- Ties the front and rear arms on one side of a quadcopter, so that a knock doesn't swing them together or apart in plan.
- Datum: the midpoint between its two fixing points, on the arms' flat undersides.
- Fixing points: M3 screws at 151.6 mm either side of the datum. Each arm is 22 mm wide and crosses at 46° to the line between them.
- Screws: M3 x 18 button heads from below, heads 1.65 mm high. Each passes 10 mm of arm and needs a 4 mm locknut above.
- The aircraft stands on these four heads, about 15 N each with its battery. Other screw heads under the body hang 4.4 mm below the arms and mustn't touch the ground.
- Used outdoors, on grit and cut grass.
- 2,000 a year.

The thickness is boxed in from both sides. Brace and screw head must exceed 4.4 mm, so the brace needs more than 2.75 mm. The 18 mm screw, less 10 mm of arm and 4 mm of nut, allows at most 4 mm. But a 4 mm strip bows at about half the squeeze that a 5 mm one bears, as the last paragraph shows, so I take 5 mm and ask the frame's designer for M3 x 20 screws instead. They reach 1 mm past the nut, where 18 mm screws would end 1 mm short of its top and barely enter its locking collar. The body's screw heads are then 2.25 mm off flat ground.

That isn't enough on grit or cut grass: one coarse grain, or four heads that sink in by 2.25 mm, and the body's heads touch. So each eye has a rubber foot glued under it after anodising, 18 mm across and 10 mm high, with a 7 mm hole round the screw head. That leaves over 10 mm. The feet are separate pieces, and the program below draws the brace alone.

A flat strip does the job, so it is laser-cut from 6061-T6 sheet and anodised black against weather. The bar is 10 mm wide. At each end it widens to an 18 mm eye, which leaves 7.4 mm of metal round the 3.2 mm hole; the plain bar would leave 3.4 mm. Large fillets lead the bar into the eyes.

It is strong in tension but slim in compression. It carries no steady load along its length, but a knock that drives the arms together squeezes it, and if it buckles it bows and lets them swing. With pinned ends, a 303 mm strip 10 mm wide buckles at about 170 N in 3 mm sheet, which is under three times the aircraft's 60 N, and at about 395 N in 4 mm. In 5 mm it holds up to π² x 69,000 x (10 x 5³ / 12) / 303², or about 770 N, nearly 13 times the aircraft's weight. That costs 18 g a brace over 3 mm sheet. The brief gives no force for the knock, and one that squeezes the brace harder than 770 N still bows it.

CAD program (FreeCAD, mm):

```python
"""Side brace, with its length along x. Its underside is at z = 0; the arms lie on its top face, at z = BRACE_T."""

import math

import FreeCAD as App
import Part
from FreeCAD import Vector

MOTOR_X, MOTOR_Y = 237, 226
M3_HOLE = 3.2
BRACE_X, BRACE_W, BRACE_T, BRACE_EYE = 159, 10, 5, 18  # 5 mm thick, it bows when a knock squeezes it with about 770 N; a rubber foot is glued under each eye
BRACE_Y = MOTOR_Y * BRACE_X / MOTOR_X

# Fillets of radius BRACE_EYE run from the bar's sides into the eyes
eye_r = BRACE_EYE / 2
reach = eye_r + BRACE_EYE
fillet_y = BRACE_W / 2 + BRACE_EYE
dx = math.sqrt(reach**2 - fillet_y**2)
fillet_x = BRACE_Y - dx
half_angle = math.asin(dx / reach) / 2
mid_x = fillet_x + BRACE_EYE * math.sin(half_angle)
mid_y = fillet_y - BRACE_EYE * math.cos(half_angle)
eye_x = BRACE_Y - dx * eye_r / reach
eye_y = fillet_y * eye_r / reach

# Counterclockwise: one side of the bar and the eye at its end, then the other
edges = []
for s in (1, -1):
    side_start = Vector(-s * fillet_x, -s * BRACE_W / 2, 0)
    side_end = Vector(s * fillet_x, -s * BRACE_W / 2, 0)
    eye_start = Vector(s * eye_x, -s * eye_y, 0)
    eye_end = Vector(s * eye_x, s * eye_y, 0)
    next_side = Vector(s * fillet_x, s * BRACE_W / 2, 0)
    edges += [
        Part.LineSegment(side_start, side_end).toShape(),
        Part.Arc(side_end, Vector(s * mid_x, -s * mid_y, 0), eye_start).toShape(),
        Part.Arc(eye_start, Vector(s * (BRACE_Y + eye_r), 0, 0), eye_end).toShape(),
        Part.Arc(eye_end, Vector(s * mid_x, s * mid_y, 0), next_side).toShape(),
    ]

plan = Part.Face(Part.Wire(edges))
brace = plan.extrude(Vector(0, 0, BRACE_T))

for x in (-BRACE_Y, BRACE_Y):
    brace = brace.cut(Part.makeCylinder(M3_HOLE / 2, BRACE_T + 2, Vector(x, 0, -1)))

result = brace
Part.show(result)
```
